A round-bottomed steel tank can't stand by itself. This part carries it on the floor: up to 40 kg when full, one for each of 30 tanks a year.

The tank is 260 mm outside. Measured up from the floor, its dished bottom has its lowest point at 12 mm. A knuckle of 30 mm outside radius leads from the dish to the straight wall, which begins at 56 mm. The bottom is stainless sheet 1.52 mm thick, under pressure, and must not be pierced or dented.

The tank stands loose beside a machine and gets pushed now and then, so its footing should be as wide as the tank allows without sticking out. The floor is washed, and the tank's outside is polished together with this part.

A closed ring spreads the weight evenly round the thin bottom, where three legs would press on three spots. It also gives the widest footing that doesn't stand out: 260 mm, flush with the tank.

It is a strip of the same 304 sheet, 1.52 mm thick, laser cut, rolled and closed with one welded seam, so it welds and polishes like its neighbour. The load is no concern: 400 N / (π × 258.5 × 1.52) = 0.3 MPa.

The height, 46.3 mm, comes from the knuckle. At that level the bottom's outside radius is 128.5 mm, equal to the ring's inner radius of 130 − 1.52. The top inner edge therefore touches the knuckle all round and centres the tank, and the wedge outside it takes the weld. A taller ring wouldn't slip over the bottom. The ring is open at the floor, so air can escape while it is welded. Once the tank stands, though, the floor would close a plain ring: wash water that seeps under the edge couldn't run off or dry. Three half-round notches of 10 mm radius in the lower edge, evenly spaced and cut by the same laser, let the water out and air in. The strip's seam lies midway between two of them. They take 60 mm of the edge, and the stress there is 400 N / ((π × 258.5 − 60) × 1.52) = 0.35 MPa, still no concern.

The model, in CadQuery:

```python
"""Tank skirt."""

import cadquery as cq

STOUT_T = 1.52
TANK_D = 260
TANK_SKIRT_H = 46.3  # it meets the bottom's knuckle
NOTCH_R, NOTCH_TURNS = 10, (60, 180, 300)  # wash water runs out here; the strip's seam lies at 0 degrees


skirt = (
    cq.Workplane("XY")
    .circle(TANK_D / 2)
    .circle(TANK_D / 2 - STOUT_T)
    .extrude(TANK_SKIRT_H)
)

notch = cq.Workplane("YZ").circle(NOTCH_R).extrude(TANK_D)
for turn in NOTCH_TURNS:
    skirt = skirt.cut(notch.rotate((0, 0, 0), (0, 0, 1), turn))

result = skirt
```
